- Middle housing of a short servo motor: it holds the stator, joins two end brackets and leads about 36 W of heat away.
- Datum: motor axis, and z backward from the mounting face. Y is up.
- Front bracket: joint face at z = 10.5, bore 75 H7 open from z = 6.
- Rear bracket: joint face at z = 42, spigot 75.41 across from z = 39.5. Its bearing must run within 0.03 of the axis.
- Both brackets are 80 square, with corners stepped in to 26 from the axis, roots R6.
- Stator stack: 75.10 across, z = 20 to 37, with a lug 3 wide and 1 high at 250°. Peak torque is 1.91 N m.
- Four M3 tie screws on an 83 circle, from 30°. A 2.5 dowel at (15, -37.3) clocks each joint.
- Behind the rear bracket sits an encoder cover of the same outline. Its four M3 screws, on the 83 circle from 60°, thread into that bracket and end at z = 43.5.
- At the top, four 1.5 cores pass side by side behind the stack. An outlet block, 20 wide, sits at y = 39.7 from z = 32.8 back.
- A longer version will follow. 20,000 a year.

One section runs the whole length and a longer version is coming, so I extrude 6063-T6 and saw it; a casting die would fix the length.

- **Stack seat:** 75 H7, which leaves the stack 0.1 tight when it is shrunk in. The front bore is 71, so a 2 mm shoulder stops the stack at z = 20.
- **Groove for the lug:** it comes with the extrusion. At 250° about 3 mm of wall remains outside it; in the middle of a flat it would be 1.2.
- **Rear register:** 75.4 from z = 39. The stack stretches the frame, so this wider step is bored with the stack in, true to the front.
- **Front spigot:** 4 mm long, 75.01 across.
- **Top:** a notch 7.7 wide from z = 37.5 passes the cores, which need 6.3. A milled flat seats the outlet block and leaves 2.0 mm of wall over the register.
- **Holes:** 3.6 for the tie screws, with a second set of four at 60°, in line with the cover screws. Those end 1.5 mm short of the frame, so nothing passes through this set. It is still drawn but should be left out, which saves 80,000 holes a year. Dowel holes are 2.48, a press fit.

The model, in CadQuery:

```python
"""Frame."""

import math
import cadquery as cq

FLANGE = 80
STEP = 26
STEP_R = 6
EDGE_R = 2.5
SEAM = 0.4  # chamfer on the frame's front edge
FRAME_START = 10.5
FRAME_END = 42
TIE_PCD = 83
TIE_ANGLE = 30
COVER_SCREW_ANGLE = 60
DOWEL_AT = (15, -37.3)
DOWEL_DEPTH = 3.7
DOWEL_TIGHT = 2.48
LEAD = 0.3  # lead-in chamfer
REGISTER_TIGHT = 0.01
STATOR_D = 75
STACK_KEY_ANGLE, STACK_KEY_W, STACK_KEY_H, STACK_KEY_PLAY = 250, 3, 1, 0.15  # a lug on the stack, in a groove of the frame, clocks it and takes its torque
STACK_START = 20
FRAME_BORE = 71
FRAME_SPIGOT_Z = 6.5
FRAME_HOLE = 3.6
REAR_REGISTER_D, REAR_REGISTER_Z = 75.4, 39  # wider than the stack's seat, so that it can be bored once the stack has stretched the frame
NOTCH_W = 7.7
NOTCH_START = 37.5
OUTLET_W = 20
OUTLET_START = 32.8
OUTLET_H = 5.3
OUTLET_Y, OUTLET_PLAY, MILLED_R = 39.7, 0.4, 1.65  # a flat on frame and rear bracket seats the block metal to metal
FAR = FLANGE  # beyond every piece


def polar(r, angle):
    return r * math.cos(math.radians(angle)), r * math.sin(math.radians(angle))


def circle_of(pcd, count, angle):
    return [polar(pcd / 2, angle + k * 360 / count) for k in range(count)]


def lean(height, angle):
    return height * math.tan(math.radians(angle))


TIES = circle_of(TIE_PCD, 4, TIE_ANGLE)
COVER_SCREWS = circle_of(TIE_PCD, 4, COVER_SCREW_ANGLE)


def reach(edge):
    center = edge.Center()
    return max(abs(center.x), abs(center.y))


def body(start, end):
    """The section that frame, brackets and cover share, from start to end."""
    plane = cq.Workplane("XY", origin=(0, 0, start))
    return (
        plane.rect(FLANGE, 2 * STEP).extrude(end - start)
        .union(plane.rect(2 * STEP, FLANGE).extrude(end - start))
        .edges("|Z").filter(lambda e: reach(e) < STEP + 1).fillet(STEP_R)
        .edges("|Z").filter(lambda e: reach(e) > FLANGE / 2 - 1).fillet(EDGE_R)
    )


def turned(points):
    """A half section (radius, z) revolved about Z."""
    return cq.Workplane("XZ").polyline(points).close().revolve(360, (0, 0), (0, 1))


def blind_hole(d, depth):
    """A blind hole from z = 0 down, ending in the point of its drill."""
    return turned([(0, 0), (d / 2, 0), (d / 2, -depth), (0, -depth - lean(d / 2, 31))])


SPIGOT_R = (STATOR_D + REGISTER_TIGHT) / 2
FRAME_SPIGOT = [(SPIGOT_R - LEAD, FRAME_SPIGOT_Z), (SPIGOT_R, FRAME_SPIGOT_Z + LEAD), (SPIGOT_R, FRAME_START)]
FRAME_SEAT = [(STATOR_D / 2 + LEAD, FRAME_END), (STATOR_D / 2, FRAME_END - LEAD), (STATOR_D / 2, STACK_START), (FRAME_BORE / 2, STACK_START), (FRAME_BORE / 2, FRAME_SPIGOT_Z)]
REAR_REGISTER = [(REAR_REGISTER_D / 2 + LEAD, FRAME_END), (REAR_REGISTER_D / 2, FRAME_END - LEAD), (REAR_REGISTER_D / 2, REAR_REGISTER_Z), (FRAME_BORE / 2, REAR_REGISTER_Z)]


def outlet_seat():
    return (
        cq.Workplane("XY")
        .box(OUTLET_W + 2 * OUTLET_PLAY, OUTLET_H, FAR, centered=(True, False, False))
        .edges("|Y").fillet(MILLED_R)
        .translate((0, OUTLET_Y, OUTLET_START - OUTLET_PLAY))
    )


def stack_key(length, play=0):
    """The stack's lug; with play, the groove that is cut into the frame for it."""
    start, end = FRAME_BORE / 2 - 2, STATOR_D / 2 + STACK_KEY_H + 2 * play
    return (
        cq.Workplane("XY")
        .center((start + end) / 2, 0)
        .rect(end - start, STACK_KEY_W + 2 * play)
        .extrude(length)
        .edges("|Z").fillet(0.5)
        .rotate((0, 0, 0), (0, 0, 1), STACK_KEY_ANGLE)
    )


screw_holes = cq.Workplane("XY").pushPoints(TIES + COVER_SCREWS).circle(FRAME_HOLE / 2).extrude(FAR)
notch = (
    cq.Workplane("XY", origin=(0, FLANGE / 2, NOTCH_START))
    .box(NOTCH_W, NOTCH_W, FAR, centered=(True, True, False))
)
dowel_hole = blind_hole(DOWEL_TIGHT, DOWEL_DEPTH)

frame = (
    body(FRAME_START, FRAME_END)
    .faces("<Z").edges().chamfer(SEAM)
    .union(turned([(0, FRAME_SPIGOT_Z), *FRAME_SPIGOT, (0, FRAME_START)]))
    .cut(screw_holes)
    .cut(stack_key(FRAME_END, STACK_KEY_PLAY))
    .cut(turned([*FRAME_SEAT, (0, FRAME_SPIGOT_Z), (0, FRAME_END)]))
    .cut(notch)
    .cut(dowel_hole.rotate((0, 0, 0), (1, 0, 0), 180).translate((*DOWEL_AT, FRAME_START)))
    .cut(dowel_hole.translate((*DOWEL_AT, FRAME_END)))
    .cut(outlet_seat())
    .cut(turned([*REAR_REGISTER, (FRAME_BORE / 2, FRAME_END)]))
)

result = frame
```
